Four different cameras and scanners look down through windows in the floor of a sensor box. One kind of bracket should hold them all upright. Datum: the window's axis and the floor's top face.

- Each sensor has a flat pad, 62 mm from the axis, with four M4 threads on a 30 mm square centred 115 mm above the floor.
- The floor has two M5 threads, 94 mm from the axis and 40 mm apart.
- The window's ring is 108 mm in diameter.
- Sensors stand 170 mm apart.
- The heaviest weighs 2.9 kg, centred on the axis.
- Height must be adjustable by a few millimetres to suit the lens.
- No stray reflections. 48 a year.

Pad and floor stand at right angles, so an angle bracket with one bend does the job. It is laser-cut and folded from 4 mm aluminium 5052, 70 mm wide and 145 mm high, and black anodised against reflections.

The upright's face meets the pad at 62 mm, which leaves 8 mm to the window's ring. The 45 mm foot points away from the window, with its two screws in the open where a key reaches them.

Four upright slots let the sensor move 2 mm up or down before the M4 screws are tightened.

The heaviest sensor hangs 62 mm in front of the upright and bends it with 1.8 N m. Over 70 x 4 mm that is 9 MPa, so strength is no concern. The upright does lean by about 0.4° under it. The lean is constant and is taken out when the sensor is calibrated, which is the price of a bracket without side gussets.

The part in CadQuery (millimetres):

```python
"""Sensor mount. z = 0 is the floor's top face; y = 0 is the pad's face, 62 mm from the window's axis, and y points away from the window."""

import cadquery as cq


def grid(xs, ys):
    return [(x, y) for x in xs for y in ys]


def both(*sizes):
    return [side * size for size in sizes for side in (-1, 1)]


CLEAR = {3: 3.4, 4: 4.5, 5: 5.5, 6: 6.6, 8: 9, 10: 11, 12: 13.5, 16: 17.5, 20: 22}
SENSOR_SCREWS = grid(both(15), both(15))
SENSOR_SCREW_Z = 115
MOUNT_T, MOUNT_W, MOUNT_H, MOUNT_FOOT, MOUNT_SCREWS = 4, 70, 145, 45, grid(both(20), (32,))

mount = (
    cq.Workplane("YZ")
    .polyline([
        (0, 0),
        (MOUNT_FOOT, 0),
        (MOUNT_FOOT, MOUNT_T),
        (MOUNT_T, MOUNT_T),
        (MOUNT_T, MOUNT_H),
        (0, MOUNT_H),
    ])
    .close()
    .extrude(MOUNT_W / 2, both=True)
    .edges(cq.selectors.NearestToPointSelector((0, 0, 0)))
    .fillet(2 * MOUNT_T)
    .edges(cq.selectors.NearestToPointSelector((0, MOUNT_T, MOUNT_T)))
    .fillet(MOUNT_T)
)

foot_holes = (
    cq.Workplane("XY")
    .pushPoints(MOUNT_SCREWS)
    .circle(CLEAR[5] / 2)
    .extrude(MOUNT_T)
)

sensor_slots = (
    cq.Workplane("XZ", origin=(0, 0, SENSOR_SCREW_Z))
    .pushPoints(SENSOR_SCREWS)
    .slot2D(MOUNT_T + CLEAR[4], CLEAR[4], 90)  # for the sensor's height
    .extrude(-MOUNT_T)
)

result = mount.cut(foot_holes).cut(sensor_slots)
```
